A forward camera needs a housing on the roof of a street vehicle. Datum: the lens axis at the housing's front; the axis is level, on the vehicle's middle.

The camera is sealed. Its body is 40 mm in diameter and 40 long, with a flat on top, 18 mm from the axis, that shows which way is up. Its front flange is 56 mm across and reaches 6 mm behind the datum. The lead leaves at the back and goes through a 25 mm hole in the roof.

The roof is glossy black ABS, curved both ways. It crosses the height of the lens axis about 110 mm behind the datum, and falls forward there at about 25°. Its front seam lies 53 mm below the axis and must stay free. No screws may show. Rain, sun, and knocks from branches. 100 a year.

The camera must look level from a roof that slopes and curves, so the housing's underside has to be that roof, cut 0.15 mm clear for glue. With such a seat and only 100 a year, I print it in PA12 and paint it gloss black.

Outside it is a level barrel of 84 mm, which runs back until the roof nearly swallows it. A 60 mm wide foot closes the gap under its front and ends 49 mm below the axis, above the seam. The front edge is rounded by 10 mm, so branches slide off.

Inside, a 76 mm bore leaves a 4 mm wall. A collar of 47 mm holds the camera in a 40.2 mm bore, with a flat 18.1 mm above the axis, so it goes in only upright. The flange drops into a recess 60 mm wide and 6 deep. With 0.2 mm of play the camera could slide out again, so it is glued in all round, which also keeps rain from the hole in the roof. A 28 mm way leads the cable back.

CAD program (FreeCAD, mm):

```python
"""The camera's housing, in the vehicle's frame: x forward from the rear axle, y to the left, z up from the road. The brief's datum lies at (POD_X, 0, POD_Z)."""

import FreeCAD as App
import Part
from FreeCAD import Vector

WALL = 3
BOND = 0.15
FILM = 0.05
CAB_ROWS = [
    [(1651, 0, 382), (1637, 210, 383), (1574, 378, 388), (1477, 497, 396), (1376, 571, 401), (1245, 631, 402), (1154, 670, 401)],
    [(1548, 0, 441), (1541, 190, 441), (1488, 332, 446), (1396, 437, 454), (1275, 510, 456), (1133, 563, 454), (1032, 597, 451)],
    [(1460, 0, 500), (1455, 180, 500), (1417, 302, 503), (1314, 396, 508), (1173, 466, 508), (1012, 524, 505), (901, 563, 503)],
    [(1383, 0, 569), (1379, 170, 569), (1347, 296, 571), (1242, 354, 573), (1081, 423, 572), (900, 496, 570), (779, 548, 569)],
    [(1360, 0, 680), (1352, 170, 680), (1312, 297, 681), (1201, 339, 681), (1000, 396, 680), (809, 483, 679), (677, 544, 678)],
    [(1299, 0, 851), (1291, 170, 851), (1248, 297, 851), (1136, 334, 850), (921, 382, 850), (709, 482, 849), (587, 543, 848)],
    [(1223, 0, 1050), (1215, 170, 1050), (1168, 298, 1051), (1057, 336, 1051), (852, 390, 1040), (635, 485, 1030), (508, 540, 1019)],
    [(1148, 0, 1233), (1142, 170, 1231), (1100, 299, 1227), (994, 346, 1211), (803, 409, 1190), (576, 484, 1171), (439, 532, 1149)],
    [(1092, 0, 1369), (1086, 169, 1367), (1051, 306, 1350), (956, 363, 1317), (764, 427, 1290), (542, 491, 1266), (390, 530, 1240)],
    [(949, 0, 1440), (947, 175, 1438), (929, 324, 1417), (855, 388, 1391), (704, 444, 1362), (502, 497, 1326), (351, 532, 1301)],
    [(741, 0, 1493), (739, 190, 1490), (726, 342, 1469), (682, 405, 1452), (592, 462, 1418), (442, 506, 1376), (311, 539, 1346)],
    [(471, 0, 1518), (471, 200, 1513), (469, 351, 1497), (460, 416, 1482), (436, 470, 1454), (361, 514, 1416), (272, 546, 1386)],
]
FACE_TOP_Z = 1362
POD_Z = 1415
POD_D = 84
POD_X = 1108
POD_FLAT = 18


def block(x0, x1, y0, y1, z0, z1):
    return Part.makeBox(x1 - x0, y1 - y0, z1 - z0, Vector(x0, y0, z0))


def boss(d, x0, x1):
    """A cylinder on the pod's axis, from x0 to x1."""
    return Part.makeCylinder(d / 2, x1 - x0, Vector(x0, 0, POD_Z), Vector(1, 0, 0))


def blend(points, t):
    """The place t along the cubic curve that control points guide."""
    points = [points[0] * 2 - points[1], *points, points[-1] * 2 - points[-2]]
    k = min(max(int(t), 0), len(points) - 4)
    t -= k
    weights = ((1 - t) ** 3, 3 * t ** 3 - 6 * t * t + 4, -3 * t ** 3 + 3 * t * t + 3 * t + 1, t ** 3)
    return sum((p * (w / 6) for p, w in zip(points[k:], weights)), Vector())


def cab_surface(depth=0):
    """The front body's outer surface, lofted through its sections; or one at a depth outside it."""
    rows = [[Vector(x, -y, z) for x, y, z in row[:0:-1]] + [Vector(*p) for p in row] for row in CAB_ROWS]
    sections = []
    for k in range(2 * len(rows) - 1):
        below, guide, above = ([blend(column, k / 2 + step) for column in zip(*rows)] for step in (-0.01, 0, 0.01))
        places = [i / 3 for i in range(3 * len(guide) - 2)]
        points = []
        for t in places:
            normal = (blend(guide, t + 0.01) - blend(guide, t - 0.01)).cross(blend(above, t) - blend(below, t))
            normal.normalize()
            points.append(blend(guide, t) + normal * depth)
        curve = Part.BSplineCurve()
        curve.interpolate(Points=points, Parameters=places)
        sections.append(Part.Wire([curve.toShape()]))
    return Part.makeLoft(sections, False, False, False, 8)


def above_roof(body):
    """What stands clear of the roof and of the panel below its front seam."""
    pieces, _ = body.generalFuse([cab_surface(FILM + WALL + BOND)])
    return max(pieces.Solids, key=lambda solid: solid.CenterOfMass.x + solid.CenterOfMass.z)


foot = block(960, POD_X - 12, -30, 30, FACE_TOP_Z + 4, POD_Z)
foot = foot.makeFillet(4, [e for e in foot.Edges if e.BoundBox.YLength > 59])
barrel = boss(POD_D, 892, POD_X).fuse(foot).removeSplitter()
barrel = barrel.makeFillet(10, [e for e in barrel.Edges if abs(e.CenterOfMass.x - POD_X) < 0.001])
barrel = barrel.cut(boss(POD_D - 8, 900, POD_X - 10))
barrel = barrel.fuse(boss(47, POD_X - 45, POD_X - 8)).removeSplitter()

part = above_roof(barrel)
part = part.cut(boss(60, POD_X - 6, POD_X))
part = part.cut(boss(40.2, POD_X - 42, POD_X))
part = part.fuse(block(POD_X - 42, POD_X - 12, -12, 12, POD_Z + POD_FLAT + 0.1, POD_Z + 21)).removeSplitter()
part = part.cut(boss(28, 900, POD_X))

result = part.removeSplitter()
Part.show(result)
```
